Two hidden rails, one front and one rear, cross a buffet between its cupboard and its drawers and carry the drawer bearers. One part must serve both places. Measure from the middle of its front edge, at the underside.

- Posts: inner faces 585 mm each side, with 8 mm holes, 15 mm deep, 12 and 44 mm back and 11 mm up.
- Bearers: 18 mm wide, undersides 22 mm up, with 8 mm holes 22 mm deep at 53 and 576 mm each side, 28 mm back.
- Rear place: an upright supports the middle, with 8 mm holes 18 mm each side and 43 mm back. The back panel starts 56 mm back.
- Front place: a 22 mm high moulding is glued to the front edge, and an upright supports the middle, with no holes for this rail.
- Load with a drawer out: 70 N down on each front bearer joint, 25 N up on each rear one.
- 800 a year.

Nobody sees this rail, so it is plain maple, sawn to 1,170 × 56 × 22 mm and bored. Its thickness matches the moulding and brings the bearers to their height.

The middle support matters. Without it, the two inner bearers would put 140 N near mid-span and sag the rail 140 × 1,170³ / (48 × 12,000 × 49,700) = 7.8 mm. With it, they load the rail only 53 mm from a support.

At 56 mm wide, the rail has the bearer holes on its centre line and room for two dowels in each end, 32 mm apart, which stop it from twisting. The end holes are 22 mm deep; those in the faces are 15 mm, which leaves 7 mm of wood.

Every rail gets the two holes underneath for the rear upright. In the front place they stay empty, which saves keeping two parts apart.

The part in CadQuery (millimetres):

```python
"""Cross rail."""

import cadquery as cq

WIDTH = 1220
BOARD = 22  # floors, top, rails and what stands between the doors
SIDE_T = 25
CROSS_RAIL = 56
MULLION = 36
HALF = WIDTH / 2
INNER = WIDTH - 2 * SIDE_T
SIDES = (-1, 1)
REVEAL = 2
GAP = 3
DOOR_W = HALF - REVEAL - MULLION / 2 - GAP
DOOR_X = HALF - REVEAL - DOOR_W / 2
BEARER_T = 18
BEARER_X = INNER / 2 - DOOR_X - BEARER_T / 2  # from the drawer's middle
DOWEL_D = 8
DOWEL_L = 35
DOWEL_IN = 14
FACE_HOLE, END_HOLE = DOWEL_IN + 1, DOWEL_L - DOWEL_IN + 1
CROSS_DOWELS = (12, 44)
MUNTIN_DOWELS = [(-18, -13), (18, -13)]

rail = cq.Workplane("XY").box(INNER, CROSS_RAIL, BOARD, centered=(True, False, False))

for s in SIDES:
    rail = (
        rail.copyWorkplane(cq.Workplane("YZ", origin=(s * INNER / 2, 0, 0)))
        .pushPoints([(y, BOARD / 2) for y in CROSS_DOWELS])
        .circle(DOWEL_D / 2)
        .cutBlind(-s * END_HOLE)
    )

rail = (
    rail.copyWorkplane(cq.Workplane("XY", origin=(0, 0, BOARD)))
    .pushPoints([(s * DOOR_X + k * BEARER_X, CROSS_RAIL / 2) for s in SIDES for k in SIDES])
    .circle(DOWEL_D / 2)
    .cutBlind(-FACE_HOLE)
)

rail = (
    rail.copyWorkplane(cq.Workplane("XY"))
    .pushPoints([(x, CROSS_RAIL + y) for x, y in MUNTIN_DOWELS])  # left empty in the front one
    .circle(DOWEL_D / 2)
    .cutBlind(FACE_HOLE)
)

result = rail
```
